At each end of a permanent-magnet rotor, a ring has to close off the magnets and offer places for balancing putty. It sits on a shaft seat of 24.05 mm, and at the front it also sets the core 2.5 mm from the shaft's collar. Taken from the axis, the core's steel ends at a radius of 17.8 mm and the magnets at 20.8; the fixed stator begins at 21.5. Four pegs, 1.5 mm across and 0.25 mm high, stand out of the core's end at a radius of 15.6 mm, 90° apart, and must not hold the ring off. The rotor turns at 3000 r/min. It must not short-circuit the magnets' flux. With two in a motor, 40,000 are wanted yearly.

Steel here would bridge neighbouring poles, so the ring is brass, C260, which is non-magnetic and punches cleanly. It is stamped from 2.5 mm strip, the distance the front ring has to set. The bore is then reamed to 24 mm, for a fit 0.05 mm tight on the shaft.

The outside is 41 mm. It covers the magnets' ends almost to their crown and stays 1 mm clear of the stator all round.

Eight 3 mm holes on a 32.5 mm circle take the putty. Eight places, 45° apart, let a correction be split between two neighbours, and nothing has to be drilled out of the rotor. The same holes solve the pegs: each hole spans radii from 14.75 to 17.75 mm, so a peg at 15.6 mm stands inside it and the ring lies flat on the core.

The model, in CadQuery:

```python
"""Balance ring."""

import cadquery as cq

CORE_ID = 24
POLES = 8
RING_OD, RING_T, RING_HOLE_D, RING_PCD = 41, 2.5, 3, 32.5  # balance rings

result = (
    cq.Workplane("XY")
    .circle(RING_OD / 2)
    .circle(CORE_ID / 2)
    .extrude(RING_T)
    .polarArray(RING_PCD / 2, 0, 360, POLES)
    .circle(RING_HOLE_D / 2)  # for balancing putty
    .cutThruAll()
)
```
